This is the floor of a cell sorting chip. It closes the underside of a silicon layer 0.1 mm thick, through which the channels are cut. Datum: centre of the chip, x along the flow, seen from outside.

- Outline flush with the silicon: 37 x 18.5 mm, corner at +x, +y cut off by 2 mm.
- A main channel 0.24 mm wide runs along y = 0. Two sheath channels, 0.45 mm wide, lie on x = -2.7 from y = ±1.25 to ±2.65. The base must lead their liquid under the silicon into the main channel from below.
- Two round chambers, 1.9 mm across, at (0, ±1.115). Pressure 2 bar.
- Four 2 mm m6 pins enter from outside at (±12, ±6.9), with at most 0.06 mm of shift.
- An objective looks through it: 0.45 mm thick at most.
- It carries the silicon while that is lapped.
- Bleach, ethanol, autoclave at 121 °C; no glue.
- 500 a year.

The floor must be clear, stand the autoclave and join silicon without glue. Borosilicate 3.3 does all three: it expands nearly as silicon does and takes an anodic bond. Polished sheet 0.4 mm thick stays within the objective's limit and backs the silicon during lapping. Over a chamber at 2 bar it carries only 0.75 x 0.2 x (0.95/0.4)² = 0.8 MPa.

The sheath liquid needs a path under 1.13 mm of silicon on each side. One plunge of a 150 mm diamond wheel makes it: a rounded groove along x = -2.7, 0.05 mm deep in the middle and 0.44 mm wide. It runs out at y = ±2.74 and is still 0.04 mm deep where the sheath channels end, so both feed it.

The pin holes are diamond drilled to 2.1 mm, which lets the chip shift by 0.05 mm. A 90° flare of 0.1 mm a side on the outer face leads the pins in. Everything else on the bonded face stays flat for the bond.

CAD program (CadQuery, mm):

```python
"""Base."""

import cadquery as cq

LENGTH, WIDTH = 37, 18.5
KEY = 2  # one corner at the outlet end is cut off, and tells the right way round in the holder
BASE_T = 0.4
FIX_D, FIX_X, FIX_Y = 2.1, 24, 13.8
FIX_FLARE = 0.1  # a side, in the base
OUTER_LOOP = (-14.6, -2.7, 6.1)  # centreline of the loop that ends in the two sheath channels: left leg, right leg, height
GROOVE_X = OUTER_LOOP[1]
GROOVE_R, GROOVE_DEPTH = 0.5, 0.05  # round in section, about as wide as the sheath channels
WHEEL_R = 75

x, y = LENGTH / 2, WIDTH / 2
BASE_OUTLINE = [(-x, -y), (x, -y), (x, y - KEY), (x - KEY, y), (-x, y)]  # the base lies turned over

# the sheath groove, in the bonded face on z = 0
wheel = (
    cq.Workplane("XZ", origin=(GROOVE_X, 0, GROOVE_DEPTH - WHEEL_R))
    .moveTo(0, GROOVE_R - WHEEL_R)
    .circle(GROOVE_R)
    .revolve(360, (0, 0, 0), (1, 0, 0))
)

base = (
    cq.Workplane("XY")
    .polyline(BASE_OUTLINE)
    .close()
    .extrude(BASE_T)
    .cut(wheel)
    .faces(">Z")
    .workplane(origin=(0, 0, BASE_T))
    .rarray(FIX_X, FIX_Y, 2, 2)
    .cskHole(FIX_D, FIX_D + 2 * FIX_FLARE, 90)
)

result = base
```
